- Signal contact (control pilot) in a car-charging plug; under 2 A, but it tells the station when to switch off, so it must part first and make last.
- Pin: 3 mm, entering up to 12 mm.
- From the housing shoulder that stops it when the pin is pulled out: mouth 20 mm ahead, in a 6.4 mm bore sealed by a 4 x 1.5 mm O-ring.
- Behind the shoulder: pocket 9 mm wide, 2.3 mm deep; then a sleeve of 6.3 mm bore to 20 mm, with a slot 3.4 mm wide on one side for a screwdriver.
- Core: 0.5 to 0.75 mm² in a ferrule, replaceable with hand tools.
- Daily plugging for ten years, outdoors, -30 to +50 °C. 30,000 a year.

At this size there is no separate spring, so the fingers must do the work themselves. Phosphor bronze holds its spring better than brass, and the current is too small for its resistance to matter. It is turned from bar and silver plated.

Four fingers, 11.5 mm long, close to a 2.8 mm throat on the 3 mm pin. I expect 3 to 4 N from each, to be gauged on samples.

An 8 mm collar holds it in the pocket. The 6 mm barrel ends 17 mm behind the shoulder, inside the sleeve.

The wire bore is 1.8 mm and its clamping screw M2.5. A screw wider than the bore leaves a thin core no way past it. The thread stops 0.5 mm above the bore's floor, so the screw cannot drive the core into the drill's dimple and shear it.

The model, in build123d:

```python
"""CP socket."""

import math
from build123d import *

DRAFT = 1
PLAY = 0.15
SEAT_AT = 39


class Large:
    """Sockets for the 6 mm pins of IEC 62196-2 and for cores of 2.5 to 6 mm2 in DIN 46228 ferrules, and their rooms.
    The pin lifts each finger by 0.07, against 3 N of its own and 4 N from the spring"""
    pin, tube, room, pocket = 6, 13.8, 10.6, 13
    throat, relief, drill, fingers, finger_l, slit = 5.9, 6.2, 5.5, 7.9, 15.5, 0.8
    land, ring, groove = 10.2, 8, 8.2
    collar, barrel, end_at, sleeve = 12, 10, 61, 14
    wire, wire_l, wire_off = 4.5, 12, 1
    screw, screw_l, screws = 4, 8, (3.5, 9.5)
    tap_drill, drilled, tapped = 3.3, 7, 7


class Small:
    """Sockets for the 3 mm pins of IEC 62196-2 and for cores of 0.5 to 0.75 mm2 in DIN 46228 ferrules, and their rooms.
    The pin lifts each finger by 0.1, against 3 N"""
    pin, tube, room, pocket = 3, 9.3, 6.4, 9
    throat, relief, drill, fingers, finger_l, slit = 2.8, 3.1, 2.75, 4.6, 11.5, 0.5
    land, ring, groove = 6, 4, 4.1
    collar, barrel, end_at, sleeve = 8, 6, 56, 9.5
    wire, wire_l, wire_off = 1.8, 8, 0
    screw, screw_l, screws = 2.5, 5, (4,)
    tap_drill, drilled, tapped = 2.05, 4.1, 3.4


CP_AT = 19
BORE_AT = 31.3
THROAT_L = 2
RAMP_L = 1
DRILL_PAST = 0.5
SOCKET_COLLAR_T = 2
LAND_L = 5
EDGE = 0.3
GROOVE_W = 2.15
GROOVE_Z = 2.5
SPRING_D = 7.6
SPRING_W = 5
SPRING_BACK = 4


def depth(at):
    return Plane.XY.offset(-at)


def drafted(plane, d, length, draft=DRAFT):
    """A round boss or core pin of diameter d on the plane, narrowing along its length."""
    plane = plane if length > 0 else plane.reverse()
    return Solid.make_cone(d / 2, d / 2 - abs(length) * math.tan(math.radians(draft)), abs(length), plane)


def turned(points):
    """A solid of revolution about z from (diameter, z) points."""
    with BuildPart() as p:
        with BuildSketch(Plane.XZ):
            with BuildLine():
                Polyline([(d / 2, z) for d, z in points], close=True)
            make_face()
        revolve()
    return p.part


def socket_front(size, mouth_at):
    """(diameter, z) from a socket's mouth to its collar, whose front face is z = 0."""
    mouth = SEAT_AT - mouth_at
    return [(size.fingers - 2 * EDGE, mouth), (size.fingers, mouth - 2 * EDGE), (size.fingers, LAND_L + 2),
            (size.land, LAND_L), (size.land, 0), (size.collar, 0)]


def socket_back(size, end_at):
    """(diameter, z) from a socket's wire end to its collar."""
    end = SEAT_AT - end_at
    return [(size.barrel - 2 * EDGE, end), (size.barrel, end + EDGE), (size.barrel, -SOCKET_COLLAR_T), (size.collar, -SOCKET_COLLAR_T)]


def socket_bore(size, mouth_at):
    """(diameter, z) from the mouth inward: only the throat touches the pin."""
    mouth, floor = SEAT_AT - mouth_at, SEAT_AT - BORE_AT
    ramp = RAMP_L if size is Large else 0
    return [(size.throat + 2 * EDGE, mouth), (size.throat, mouth - EDGE), (size.throat, mouth - THROAT_L),
            (size.relief, mouth - THROAT_L - ramp), (size.relief, floor), (size.drill, floor)]


def socket_grooves(size, mouth_at):
    """(diameter, middle, width) of the grooves for the O-ring and the spring."""
    spring = [(SPRING_D, SEAT_AT - mouth_at - SPRING_BACK, SPRING_W + 2 * PLAY)] if size is Large else []
    return [(size.groove, GROOVE_Z, GROOVE_W), *spring]


def drill_point(d):
    return d / 2 / math.tan(math.radians(59))


def drill_hole(d, length):
    return turned([(0, 0), (d, 0), (d, length), (0, length + drill_point(d))])


size = Small
mouth_at = CP_AT
end_at = Small.end_at

end, drilled = SEAT_AT - end_at, SEAT_AT - BORE_AT - DRILL_PAST
with BuildPart() as p:
    add(turned([(0, end), *socket_back(size, end_at), *socket_front(size, mouth_at)[::-1], *socket_bore(size, mouth_at),
                (size.drill, drilled), (0, drilled - drill_point(size.drill))]))
    for d, z, w in socket_grooves(size, mouth_at):
        with BuildSketch(Plane.XY.offset(z)):
            Circle(size.collar / 2)
            Circle(d / 2, mode=Mode.SUBTRACT)
        extrude(amount=w / 2, both=True, mode=Mode.SUBTRACT)
    # two slits make four fingers
    with BuildSketch(depth(mouth_at + size.finger_l - SEAT_AT)):
        Rectangle(size.collar, size.slit)
        Rectangle(size.slit, size.collar)
    extrude(amount=size.finger_l, mode=Mode.SUBTRACT)
    # the large wire bore lies off the axis, which leaves a long thread for the screws
    with Locations((-size.wire_off, 0, end)):
        add([drill_hole(size.wire, size.wire_l), drafted(Plane.XY, size.wire + 2 * EDGE, 2 * EDGE, 45)], mode=Mode.SUBTRACT)
    # the small screw's thread ends above the wire bore's floor, so it cannot shear the core in the tap drill's dimple
    with Locations(*[Pos(size.barrel / 2, 0, end + z) * Rot(Y=-90) for z in size.screws]):
        add(drill_hole(size.tap_drill, size.drilled), mode=Mode.SUBTRACT)
        Cylinder(size.screw / 2, 2 * size.tapped, mode=Mode.SUBTRACT)

result = p.part
```
